The robot in our construction kit has stub arms, and this is the hand on each: something that a child spins with a fingertip. In free building it should also guide two 1 mm cords side by side.

It runs on a fixed plastic pin. From the pin's collar, which is 14.5 mm across, the journal is 9.2 mm in diameter and 15 mm long. It ends in two springy catches that span 10.6 mm. The child pushes your part on over them, either way round, and it must stay on until the catches are pinched. The only load is finger force. We need 200,000 a year, indoors and unlubricated.

Two cords side by side need two grooves, and so three ridges, which also give a fingertip its grip. The part is 22.5 mm across the ridges and 19.4 mm in the grooves, about 1.5 mm deep for a 1 mm cord. PP is cheap and slides well on the pin.

The width is 14.5 mm, which leaves 0.5 mm of end play on the journal. The bore is 9.6 mm at its waist and opens slightly to both faces by the draft. Its ends are square, with no lead-in, so the catches hold whichever way round it goes on.

A solid piece this thick would sink and cool slowly. I core it from both faces with ring pockets 6.25 mm deep, leaving a 2 mm web between hub and rim. Three ribs cross each pocket, with small pads for the ejectors. Two slides form the grooves.

The part in CadQuery (millimetres):

```python
"""Arm pulley. Three ridges and two grooves; it stands on z = 0 and is cored from both faces."""

import math
import cadquery as cq

DRAFT = 0.6
BORE = 9.6
PULLEY = 22.5
PULLEY_ROOT = 19.4
TWIN_WIDE, TWIN_RIDGE = 14.5, 3.6
PULLEY_HUB, PULLEY_RIM, PULLEY_RIB, PULLEY_PAD, PULLEY_FLOOR = 12.6, 16.6, 1.4, 2.4, 2


def tan(degrees):
    return math.tan(math.radians(degrees))


def coring(deep, ribs):
    """A ring-shaped pocket in a pulley's face, parted by this many ribs; each swells to a round pad for an ejector."""
    plane = cq.Workplane("XY")
    hub = plane.circle(PULLEY_HUB / 2).extrude(deep, taper=-DRAFT)
    webs = (
        plane.polarArray(PULLEY_RIM / 2, 0, 360, ribs)
        .rect(PULLEY_HUB / 2, PULLEY_RIB)
        .extrude(deep, taper=-DRAFT)
    )
    pads = (
        plane.polarArray(PULLEY_RIM / 2 - PULLEY_PAD / 6, 0, 360, ribs)
        .circle(PULLEY_PAD / 2)
        .extrude(deep, taper=-DRAFT)
    )
    return plane.circle(PULLEY_RIM / 2).extrude(deep, taper=DRAFT).cut(hub).cut(webs).cut(pads)


def bore(start, waist, end):
    """A plain bearing with draft from its waist. Both ends are square, so that the barbs catch either way round; the lead-in is on the pin."""
    return [(BORE / 2 + abs(z - waist) * tan(DRAFT), z) for z in (end, waist, start)]


r, root, step = PULLEY / 2, PULLEY_ROOT / 2, (TWIN_WIDE - TWIN_RIDGE) / 2
crests = [TWIN_RIDGE / 2 + k * step for k in range(3)]
ridge = lambda z: [(r, z - 0.9), (r, z + 0.9)]
groove = lambda z: [(root, z + step / 2 - 0.7), (root, z + step / 2 + 0.7)]
rim = [(root, 0)] + ridge(crests[0]) + groove(crests[0]) + ridge(crests[1]) + groove(crests[1]) + ridge(crests[2]) + [(root, TWIN_WIDE)]
outline = rim + bore(0, TWIN_WIDE / 2, TWIN_WIDE)

# The grooves' corners are rounded by 0.8, the ridges' by 1
groove_corners = cq.selectors.BoxSelector((root - 0.1, 1, -1), (root + 0.1, TWIN_WIDE - 1, 1))
half_section = (
    cq.Sketch()
    .polygon(outline + outline[:1])
    .vertices(groove_corners)
    .fillet(0.8)
    .reset()
    .vertices(">X")
    .fillet(1)
    .reset()
)

pocket = coring((TWIN_WIDE - PULLEY_FLOOR) / 2, 3)
result = (
    cq.Workplane("XZ")
    .placeSketch(half_section)
    .revolve(360, (0, 0, 0), (0, 1, 0))
    .cut(pocket)
    .cut(pocket.mirror("XY", (0, 0, TWIN_WIDE / 2)))
)
```
